Eight springs of a network jack, with 1.5 x 0.3 mm shanks, stand in this part at 1.02 mm pitch, alternately 3.6 and 1.1 mm above centre; a plug lifts each with 1.2 N, and their tails are soldered into a 12.4 x 12.8 mm board against its rear, 2.1 mm behind its front face, the datum. Eight wire contacts in that board, 5 mm either side at heights 3.9, 0.6, -2.7 and -6 mm, stick out 0.8 mm forward and push with 25 N each, while four 2.4 mm hinge pegs (0.75 mm back, 6.55 mm out, inner ends 8.8 mm from mid-height) pull rearward with 50 N each. The housing shuts the front with a cavity 12.1 mm wide, its roof 5.7 mm up, and sends 9 mm wide straps back above 5.7 and below -8.7 mm; the next block's floor is 5.7 mm back. The housing's flange is hollowed 0.55 mm deep for the pegs, which stand 0.45 mm proud of the datum. Housing and block each have two keys, 0.4 mm long, that enter this part's front and rear from 7.25 mm out, 3.8 to 5.4 mm above centre. V-0, 500,000 a year.

Soldering heat next to the springs and 200 N between wire contacts and hinges call for PBT-GF30 V0. It is moulded in a straight draw without slides.

Shanks of 1.5 mm would overlap at 1.02 mm pitch, so their slots lie in two rows at 2.04 mm. Each slot is 1.42 mm wide, and the shank's barbs bite 0.04 mm a side.

The plate is 2.1 mm thick. Two ribs reach 3.7 mm forward, stiffen it under the wire contacts and locate it in the housing. They lie against the roof, so a plug lifts the springs and not the holder.

The peg sockets are 2.6 mm wide and open forward, so the pegs drop in before the housing shuts them. Bosses 3.6 mm deep behind the sockets take the pull, and webs 0.8 mm thick join the upper and lower ones beside the board. Pockets 1.1 mm deep clear the 0.8 mm contact tails.

The model, in FreeCAD:

```python
"""Contact holder. x points toward the plug, and the front face, the datum, lies at x = -13.5; y = z = 0 is the centre."""

import math

import FreeCAD as App
import Part
from FreeCAD import Vector

DRAFT = 0.5
PLAY = 0.1
LAP = 0.2
CORE_Z = 10
NOSE_W = 14.5
FLANGE_X = (-13.5, -12.2)
POST_Y = 5
WAIST_Z = (-3.5, 3.8)  # the upper value is the underside of the keys
KEY_H = 1.6
KEY_L = 0.4
TONGUE_Y = 4.5
SHELF_Z = 7.8
PORT_W = 11.9
LEVER_Z = -8.2
PIN_Y = [(n - 3.5) * 1.02 for n in range(8)]
STOP_X = -9.6
ROOF_Z = 5.7
SPRING_T = 0.3
ROOT_W = 1.5
SPRING_ROOT = -14.3
HIGH_ROW, LOW_ROW = (3.6, 35), (1.1, 30)  # height of the tail, degrees of the leg that comes down from it
SPRING_SPOTS = list(zip(PIN_Y, [HIGH_ROW[0], LOW_ROW[0]] * 4))
BITE = 0.04  # a side, of the shank's barbs in the holder
HOLDER_X, HOLDER_Y = (-15.6, FLANGE_X[0]), 8
PILOT_X, PILOT_Y, PILOT_LEAD, POCKET_Z = STOP_X - LAP, (4.8, PORT_W / 2), 0.3, 0.2
BOSS_Y, BOSS_Z, WEB_Y = 7.3, 7.5, (6.3, 7.1)  # bosses behind the sockets, and the webs that join them beside the board
TAIL_ROOM, TAIL_DEPTH = (1.5, 0.8), 1.1  # pockets for the IDCs' tails, narrow beside the springs' slots
IDC_Y, IDC_Z = 5, [3.9 - 3.3 * n for n in range(4)]
IDC_SPOTS = [(side * IDC_Y, z) for side in (-1, 1) for z in IDC_Z]
FLOOR_X = -19.2
GUIDE_Z = (7.6, 8.7)
WING_Y = 8.55
EAR_R = 2
PIVOT_X, PIVOT_Y, PEG_D, PEG_L = -14.25, WING_Y - EAR_R, 2.4, 1.3  # pivot pegs


def both(half):
    return -half, half


def sides(low, high):
    """A range and its mirror image across the centre."""
    return (-high, -low), (low, high)


def span(x, y, z):
    """A box between its edges."""
    return Part.makeBox(x[1] - x[0], y[1] - y[0], z[1] - z[0], Vector(x[0], y[0], z[0]))


def drafted(start, end, y, z):
    """A block with the given edges at x = start, and sides that draw in toward x = end."""
    inset = abs(end - start) * math.tan(math.radians(DRAFT))
    low, high = (0, inset) if start < end else (inset, 0)
    # the wedge tapers along its own y, which is then turned to x
    wedge = Part.makeWedge(
        z[0] + low, min(start, end), y[0] + low, y[0] + high, z[0] + high,
        z[1] - low, max(start, end), y[1] - low, y[1] - high, z[1] - high,
    )
    return wedge.rotated(Vector(0, 0, 0), Vector(1, 1, 1), -120)


def peg_sockets():
    """Open toward the plug in the contact holder, and shut by a hollow in the housing's flange."""
    radius = PEG_D / 2 + PLAY
    sockets = []
    for side in (-1, 1):
        for y in both(PIVOT_Y):
            z = side * CORE_Z
            a = Vector(FLANGE_X[0], y - radius, z)
            b = Vector(PIVOT_X, y - radius, z)
            c = Vector(PIVOT_X, y + radius, z)
            d = Vector(FLANGE_X[0], y + radius, z)
            outline = [
                Part.LineSegment(a, b),
                Part.Arc(b, Vector(PIVOT_X - radius, y, z), c),
                Part.LineSegment(c, d),
                Part.LineSegment(d, a),
            ]
            face = Part.Face(Part.Wire([curve.toShape() for curve in outline]))
            sockets.append(face.extrude(Vector(0, 0, -side * PEG_L)))
    return sockets


def tail_pocket(x, y, z):
    """An upright slot with round ends, sunk from x toward the plug."""
    length, width = TAIL_ROOM
    radius = width / 2
    half = length / 2 - radius
    a = Vector(x, y - radius, z - half)
    b = Vector(x, y - radius, z + half)
    c = Vector(x, y + radius, z + half)
    d = Vector(x, y + radius, z - half)
    outline = [
        Part.LineSegment(a, b),
        Part.Arc(b, Vector(x, y, z + length / 2), c),
        Part.LineSegment(c, d),
        Part.Arc(d, Vector(x, y, z - length / 2), a),
    ]
    face = Part.Face(Part.Wire([curve.toShape() for curve in outline]))
    return face.extrude(Vector(TAIL_DEPTH, 0, 0))


back, front = HOLDER_X

# plate, notched for the housing's shelf and straps
holder = span(HOLDER_X, both(HOLDER_Y), both(CORE_Z))
# wider corners, so that the sockets' walls fill
holder = holder.fuse([span(HOLDER_X, both(WING_Y), z) for z in sides(BOSS_Z, CORE_Z)])
holder = holder.cut(span(HOLDER_X, both(TONGUE_Y + LAP), (ROOF_Z - PLAY, SHELF_Z + LAP)))
holder = holder.cut(span(HOLDER_X, both(TONGUE_Y + PLAY), (SHELF_Z, CORE_Z)))
holder = holder.cut(span(HOLDER_X, both(TONGUE_Y + PLAY), (-CORE_Z, PLAY - GUIDE_Z[1])))

# bosses that take the wings' pull, and webs that carry it to the IDCs
bosses = [drafted(back, FLOOR_X, y, z) for y in sides(POST_Y, BOSS_Y) for z in sides(BOSS_Z, CORE_Z)]
webs = [drafted(back, FLOOR_X, y, both(BOSS_Z + 1)) for y in sides(*WEB_Y)]  # they run 1 mm into the bosses
holder = holder.fuse(bosses + webs)

# ribs that stiffen it under the IDCs, and pilot it in the housing; they lie against the roof, so that a plug lifts only the springs
for y in sides(*PILOT_Y):
    rib = drafted(front, PILOT_X, y, (LEVER_Z + PLAY, ROOF_Z))
    tip = [edge for edge in rib.Edges if all(abs(v.X - PILOT_X) < 1e-5 for v in edge.Vertexes)]
    holder = holder.fuse(rib.makeChamfer(PILOT_LEAD, tip))

# pocket that frees the springs' roots
holder = holder.cut(span((SPRING_ROOT, front), both(TONGUE_Y + PLAY), (POCKET_Z, ROOF_Z)))

# slots that the springs are pressed into
slot_w = ROOT_W - 2 * BITE
holder = holder.cut([
    span((back, SPRING_ROOT), (y - slot_w / 2, y + slot_w / 2), (z - SPRING_T / 2, z + SPRING_T / 2))
    for y, z in SPRING_SPOTS
])

# room for the IDCs' tails
holder = holder.cut([tail_pocket(back, y, z) for y, z in IDC_SPOTS])

holder = holder.cut(peg_sockets())

for x in ((front - KEY_L - PLAY, front), (back, back + KEY_L + PLAY)):  # seats for the keys of housing and block
    holder = holder.cut([
        span(x, y, (WAIST_Z[1] - PLAY, WAIST_Z[1] + KEY_H + PLAY))
        for y in sides(NOSE_W / 2 - PLAY, HOLDER_Y)
    ])

result = holder.removeSplitter()
Part.show(result)
```
